Three knives on an open rotor shear plastic scrap against fixed knives in a granulator.

- The edge runs at radius 127 and is slanted 2.5° to the shaft. The chamber walls are 304 apart.
- The knife lies on three seats, each 30 wide, at -120, 0 and 120 along its length. Its front face rests on them, leaning 33° from the radius.
- Each seat has an M12 thread 44 from the edge, and a shoulder 70 from it that takes the knife's back. The seat's inner corner is not quite sharp.
- A thick lump gives 10 kN against the edge, along its path. This pushes the knife back onto the shoulder and off the seats, against the bolts.
- Two shifts a day, five days a week.
- Local shops must be able to resharpen it on a surface grinder.
- 600 a year.

Wear and resharpening decide the material: D2 tool steel, milled with stock, hardened, then ground. All working faces are flat, so a local surface grinder can hold and sharpen the knife.

The bevel is 45°. With the front face leaning 33°, that leaves 12° of clearance behind the edge, and the edge keeps a strong wedge.

The section is 70 x 16. Of the 10 kN, 10,000 x cos 33° = 8,390 N lifts the edge off the seats, 44 from the bolts. The end bolts have the shortest share of the length: 60 toward the middle bolt and 28.5 to the knife's end. If only that resists, 88.5 less the 13.5 hole, the section is 75 x 16²/6 = 3,200 mm³ and the stress 115 MPa, low for hardened D2.

The 13.5 holes leave the M12 bolts enough play for the back to bear on the shoulder, which then takes the rest of the force. A chamfer of 1 clears the seat's corner.

At 297 long and slanted, the knife's nearest corner still passes the wall by 1.4.

CAD program (CadQuery, mm):

```python
"""Rotor knife."""

from math import radians, tan
import cadquery as cq

CLEAR = {4: 4.5, 5: 5.5, 6: 6.6, 8: 9, 10: 11, 12: 13.5, 14: 15.5}
STAR_X = (-120, 0, 120)
ROTOR_KNIFE_L, ROTOR_KNIFE_W, ROTOR_KNIFE_T, ROTOR_KNIFE_HOLE, ROTOR_BEVEL, HEEL_CHAMFER = 297, 70, 16, 44, 45, 1

w, t = ROTOR_KNIFE_W, ROTOR_KNIFE_T

result = (
    cq.Workplane("YZ")
    .polyline([(0, 0), (w - HEEL_CHAMFER, 0), (w, HEEL_CHAMFER), (w, t), (t / tan(radians(ROTOR_BEVEL)), t)])
    .close()
    .extrude(ROTOR_KNIFE_L / 2, both=True)
    .copyWorkplane(cq.Workplane("XY"))
    .pushPoints([(x, ROTOR_KNIFE_HOLE) for x in STAR_X])
    .circle(CLEAR[12] / 2)
    .cutBlind(t)
)
```
